Design the pin on which a balancing cylinder pulls at a robot's arm. It sits in a cast fork and carries a spherical bearing. Distances run from the bearing's mid-plane.

1. Bearing: bore 45 mm, 28 mm wide. Its inner ring must not creep on the pin.
2. Inner ear: a flat boss meets the ring at 14 mm. Behind it is a blind bore of 45 mm, down to 40 mm, with an M12 thread, 21 mm deep, on its axis in the floor.
3. Outer ear, on the other side: from 24 to 48 mm, with a through bore of 56 mm.
4. The pull reaches 31 kN, square to the pin.
5. The pin goes in and out from the outer side only, and nothing may stand out of that ear.

Need: 1,000 a year.

Access from one side, and two bores of different size, suggest a stepped pin. The 45 mm part passes through the ring into the inner ear. The head, 55.9 mm across, fills the outer ear's bore, and its shoulder presses the ring against the boss. One M12x90 screw through the middle does that clamping and holds the pin as well.

The pin's end stops 2 mm short of the blind bore's floor, so the screw's force goes into the ring. The screw's head lies in a counterbore 20.5 mm wide and 15 deep, and the pin ends 1 mm inside the ear.

The pin must also come out from the outer side. With the screw removed, a plain counterbore would give a puller no hold, and the blind bore bars a push from behind. So the counterbore is tapped M22x1.5 over its outer 12 mm, and a puller that stands on the ear draws the pin out by this thread. The screw's 18 mm head passes through it.

With supports centred about 26 and 35 mm from the load, 31 kN bends the pin with 0.46 kNm. Less its 13.5 mm hole, the 45 mm section sees 52 MPa. Tempered 42CrMo4 bar bears this easily and can be finished by turning, with no heat treatment afterwards. A 2 mm long taper leads the tip through the ring.

The part in CadQuery (millimetres):

```python
"""Pivot shaft. Heights run outward from its inner tip; the bearing's mid-plane is at 38."""

import cadquery as cq

# From 73 up, the counterbore is tapped M22x1.5 for a puller, and drawn at the thread's full 22 mm; its bore is 20.5 mm
PIVOT_SHAFT = [(6.75, 0), (21.7, 0), (22.5, 2), (22.5, 52), (27.95, 52), (27.95, 84), (27, 85), (11, 85), (11, 73), (10.25, 73), (10.25, 70), (6.75, 70)]

# A profile of (radius, height) corners, revolved about the Z axis
shaft = cq.Workplane("XZ").polyline(PIVOT_SHAFT).close().revolve(360, (0, 0, 0), (0, 1, 0))

result = shaft
```
